Please design the part that holds loose M3 x 8 screws around the turning impeller of a screw feeder. Take the impeller's horizontal axis as datum. Its vane edges sweep a radius of 71.3 mm, and its rear disc is 142 mm in diameter. No screw may wedge beneath either.

Two flat stainless steel end walls, 164 mm wide, close the space. Their inner faces are 123 mm apart, and their tops are 74 mm above the axis. The feeder's floor is 88 mm below the axis and its hood 76 mm above. Screws drop in from above, and the vanes carry them up to the top of their turn.

The filling weighs about 2.5 kg, and a jammed vane can push with 27 N. The screws are slightly oily and scrape constantly; the room is dry. We need 120 a year.

The vanes need a round floor, but screws must also stay in as they rise past the axis. One strip does both: a half round below the axis and two upright flats above it. The flats end 74 mm up, level with the end walls and above the vanes' 71.3 mm sweep.

The inside radius is 72 mm. That leaves 0.7 mm at the vane edges and 1 mm at the disc, both much less than a 3 mm shank. The outside reaches 73.5 mm below the axis, 14.5 mm clear of the floor.

I use 1.5 mm 304 stainless, since scraping screws would wear through paint or plating. The blank is laser cut and rolled between its two flats, so it needs no forming tool of its own. It is 123 mm long to fit between the end walls, and its plain edges are welded to them.

CAD program (build123d, mm):

```python
"""Hopper trough. The impeller's axis runs along Y at x = 0, z = 90; y counts from the feeder's front and z from its underside."""

from build123d import *

UP = (0, 0, 1)
RIGHT = (1, 0, 0)
BACK = (0, 1, 0)
CUT = Mode.SUBTRACT
THIN_SHEET = 1.5


def pair(half, middle=0):
    return (middle - half, middle + half)


HOPPER_Y = (207, 330)
HOPPER_R = 72
HOPPER_Z = 90
HOPPER_TOP = 164


def along(axis, sketch, span, mode=Mode.ADD):
    """Extrudes a sketch along X (drawn in y and z), Y (drawn in x and z) or Z (drawn in x and y)."""
    plane, way = {"X": (Plane.YZ, RIGHT), "Y": (Plane.XZ, BACK), "Z": (Plane.XY, UP)}[axis]
    extrude(Location(Vector(way) * min(span)) * plane.location * sketch, amount=abs(span[1] - span[0]), dir=way, mode=mode)


def outline(*points):
    """A closed sketch through corners (x, y), or (x, y, radius) where they are rounded."""
    turn = sum(a[0] * b[1] - a[1] * b[0] for a, b in zip(points, points[1:] + points[:1]))
    with BuildSketch() as sketch:
        Polygon(*[p[:2] for p in points[::1 if turn > 0 else -1]], align=None)
        for p in points:
            if len(p) > 2 and p[2]:
                fillet(sketch.vertices().sort_by_distance(p[:2])[0], p[2])
    return sketch.sketch


def oblong(xs, ys, r=0):
    return outline((xs[0], ys[0], r), (xs[1], ys[0], r), (xs[1], ys[1], r), (xs[0], ys[1], r))


with BuildPart() as trough:
    with BuildSketch() as section:
        for r, mode in ((HOPPER_R + THIN_SHEET, Mode.ADD), (HOPPER_R, CUT)):
            with Locations((0, HOPPER_Z)):
                Circle(r, mode=mode)
            add(oblong(pair(r), (HOPPER_Z, HOPPER_TOP)), mode=mode)
    along("Y", section.sketch, HOPPER_Y)

result = trough.part
```
